Each of four pins passes loosely through an alumina disc into vacuum. This part closes the gap round one pin and holds the pin in place.

Heights run from the floor of a round seat in the alumina, positive into the vacuum:
- The seat is 2.5 mm across and 1.2 deep, with a 1.8 hole going on below it.
- The pin is 1.6 mm and runs straight through on the axis. Some pins are copper, others nickel alloy.
- Neighbouring pins are 3.89 apart, and the parts round them must clear each other by 1.5 for 500 V.
- A connector's nose comes down to height 12.
- Both joints are hermetic, made together at about 835 °C, and later see bakes to 450 °C. The pin's expansion must not load the alumina.
- Pushing a connector on or off puts about 1 N along the pin.

1,200 are needed a year.

Copper shrinks far more than alumina on cooling from 835 °C, so the pin and the seat mustn't share one stiff joint. I put them at opposite ends of a thin tube.

The skirt is 2.38 outside and 2.1 inside. It sits in the seat with 0.06 a side for coating and filler, and leaves 1.51 to its neighbour. Its wall is 0.14, thin enough to yield before it loads the ceramic hard, and it stands 0.25 clear of the pin. After 6.4 mm it steps in to a neck 1.6 long with a 1.65 bore, and only there is it brazed to the pin. At 8 mm overall it stays 4 short of the connector.

Kovar follows alumina's expansion, so the seat joint stays lightly loaded. The part is drilled in solid rod first, then its outside is turned true to the bore and it is parted off. In that order, a drill that wanders doesn't leave one side of the 0.14 wall thin.

CAD program (FreeCAD, mm):

```python
"""Cap."""

import FreeCAD as App
import Part
from FreeCAD import Vector

GAP = 0.05  # on diameter, where metal is brazed or welded to metal
CAP_D, CAP_BORE = 2.38, 2.1  # a thin skirt, 3/32 inch across, stands clear of the pin and yields
CAP_L, CAP_NECK, CAP_NECK_D, CAP_WEB = 8, 1.6, 2, 0.2  # the neck holds the middle of the pin
PIN_D = 1.6

skirt = Part.makeCylinder(CAP_D / 2, CAP_L - CAP_NECK + CAP_WEB)
neck = Part.makeCylinder(CAP_NECK_D / 2, CAP_L)
pin_hole = Part.makeCylinder((PIN_D + GAP) / 2, CAP_L + 2, Vector(0, 0, -1))
bore = Part.makeCylinder(CAP_BORE / 2, CAP_L - CAP_NECK)

cap = skirt.fuse(neck).removeSplitter()
cap = cap.cut(pin_hole).cut(bore).removeSplitter()

result = cap
Part.show(result)
```
